In a belt conveyor's drive, this shaft takes power from a bevel gear behind the bed and hands it to a chain inside. Positions run along the shaft from the bed's middle, positive to the rear.

- Bearings: two 6001 (12 x 28 x 8), at -73.5 to -65.5 and at 65.5 to 73.5. Their housings are screwed to the cheeks, whose inner faces are at ±74.5.
- Sprocket: 12 mm bore, M4 set screw at 6.5.
- Mitre gear: 12 mm bore, back face at 90, M4 set screw at 93.5. Its teeth push it towards the bed.
- A 12 mm upright shaft crosses at 114.
- The shaft goes in with its bearings on, through a 20 mm slot in the rear cheek.
- Torque: 3 N m at most, at 80 rpm. Volume: 1,500 a year.

Every bore on this shaft is 12 mm, so it can be one plain diameter, turned from C45 bar and blackened. Shoulders would only force an order on the parts. Torque is no worry: at the bottom of an 11.5 mm groove, 3 N m gives 16 x 3000 / (3.14 x 11.5³) = 10 MPa.

Three circlip grooves, 1.1 mm wide, do the locating. Two hold the rear bearing between them; the front bearing needs none, since the rear one locates the shaft. The third backs the mitre gear at 90 mm, so its thrust doesn't rest on a set screw.

Two flats, 10 mm long and 5 mm from the axis, take the set screws and keep their burrs out of the bores. The shaft is 177.5 mm long. It stops 1 mm short of the front cheek and 4 mm short of the crossing shaft.

The model, in CadQuery:

```python
"""Middle shaft."""

import cadquery as cq

BEARINGS = {6201: (12, 32, 10, 18.4), 6001: (12, 28, 8, 17.1), 6900: (10, 22, 6, 13.8), 6804: (20, 32, 7, 23.8)}  # bore, outside, width, inner ring
CIRCLIPS = {10: (9.6, 1, 3.3, 1.8, 1.5, 3, 2.4), 12: (11.5, 1, 3.3, 1.8, 1.7, 3.4, 3.3), 20: (19, 1.2, 4, 2.6, 2, 4, 3.6)}  # DIN 471: groove, thickness, lug, back, hole, lug width, gap
SHAFT = 12
FLAT = 5
FLAT_W = 10
BED_Y = 58
BED_W = 152
BED_T = 1.5
BED_INSIDE = BED_W / 2 - BED_T
UPRIGHT_Y = 172
CHAIN_Y = 52.5
SHAFT_END = BED_INSIDE - 1
MITRE_BACK = 24

SPROCKET_SCREW = 12
SPROCKET_FLAT = CHAIN_Y - BED_Y + SPROCKET_SCREW
MIDDLE_END = UPRIGHT_Y - BED_Y - 10
MIDDLE_FLATS = [SPROCKET_FLAT, UPRIGHT_Y - BED_Y - MITRE_BACK + FLAT_W / 2 + 0.5]
MIDDLE_CLIPS = [(BED_INSIDE - 1 - BEARINGS[6001][2], -1), (BED_INSIDE - 1, 1), (UPRIGHT_Y - BED_Y - MITRE_BACK, -1)]  # the faces of the rear bearing and the mitre gear's back, and the side of each circlip

groove, t = CIRCLIPS[SHAFT][:2]
shaft = (
    cq.Workplane("XY", origin=(0, 0, -SHAFT_END))
    .circle(SHAFT / 2)
    .extrude(SHAFT_END + MIDDLE_END)
    .faces("<Z or >Z")
    .edges()
    .chamfer(0.5)
)

flats = (
    cq.Workplane("XY")
    .pushPoints([(FLAT, 0, z) for z in MIDDLE_FLATS])
    .box(SHAFT, SHAFT, FLAT_W, centered=(False, True, True))
)
shaft = shaft.cut(flats)

for z, side in MIDDLE_CLIPS:
    ring = (
        cq.Workplane("XY", origin=(0, 0, z + (t + 0.1) * min(side, 0)))
        .circle((SHAFT + 1) / 2)
        .circle(groove / 2)
        .extrude(t + 0.1)
    )
    shaft = shaft.cut(ring)

result = shaft
```
